Four syringe holders must stand side by side, and each must slide sideways so that the user can match its needle to the work. Design the bar that they hang on.

Datum: the middle of the bar's length and height. The bar's back lies on a flat plate with four M4 threads at x ±43.5, 12 mm above and below the middle. Each holder is 34 mm wide with a flat back, and is held by two M4 screws 14 mm apart at middle height. The needles nominally stand at x ±43.5 and ±130.5, 25 mm ahead of the bar's front. Holders cover the plate's screws once fitted.

Each head weighs about 10 N and hardly feels any other force. The bar moves with the heads, so weight counts. 100 a year, indoors.

Free sideways setting calls for a slot rather than tapped holes. A T-slot runs the whole length of the front: 4.5 mm at the mouth for M4 screws, and 7.6 mm wide behind a 3 mm lip, so that 7 mm square nuts slide in from the ends and can't turn.

The slot is 7 mm deep in a 12 mm bar, which leaves 5 mm behind it. The load allows this: an outer head hangs 87 mm beyond the fixing screws, and 10 × 87 = 870 N mm is little for a bar 38 mm high.

The height puts the fixing screws 12 mm above and below the slot's middle, clear of it. Their heads are sunk 4.5 mm, so the holders slide over them. At 300 mm long, the bar reaches 2.5 mm past the outer holders.

I mill it from 6061-T6 bar in two set-ups and anodise it.

CAD program (FreeCAD, mm):

```python
"""Head bar."""

import FreeCAD as App
import Part
from FreeCAD import Vector

PITCH = 87
STATIONS = [(k - 1.5) * PITCH for k in range(4)]
HEAD_BAR_L, HEAD_BAR_T, HEAD_BAR_H, SLOT_Z, HEAD_BAR_SCREW_DZ = 300, 12, 38, 355, 12
T_SLOT = dict(mouth=4.5, lip=3, room=7.6, depth=7)  # for DIN 557 M4 square nuts
CLEAR = {3: 3.4, 4: 4.5, 5: 5.5, 6: 6.6, 8: 9}
COUNTERBORE = {3: 6, 4: 8, 5: 10, 6: 11}
BACK = Vector(0, 1, 0)


def both(v):
    return (-v, v)


def block(xs, ys, zs):
    return Part.makeBox(xs[1] - xs[0], ys[1] - ys[0], zs[1] - zs[0], Vector(xs[0], ys[0], zs[0]))


HEAD_BAR_SCREWS = [(x, SLOT_Z + s) for x in STATIONS[1:3] for s in both(HEAD_BAR_SCREW_DZ)]

xs = both(HEAD_BAR_L / 2)
bar = block(xs, (0, HEAD_BAR_T), both(HEAD_BAR_H / 2))
bar = bar.cut(block(xs, (0, T_SLOT["lip"]), both(T_SLOT["mouth"] / 2)))
bar = bar.cut(block(xs, (T_SLOT["lip"], T_SLOT["depth"]), both(T_SLOT["room"] / 2)))
for x, z in HEAD_BAR_SCREWS:
    point = Vector(x, 0, z - SLOT_Z)
    bar = bar.cut(Part.makeCylinder(CLEAR[4] / 2, HEAD_BAR_T, point, BACK))
    bar = bar.cut(Part.makeCylinder(COUNTERBORE[4] / 2, 4.5, point, BACK))

result = bar.removeSplitter()
Part.show(result)
```
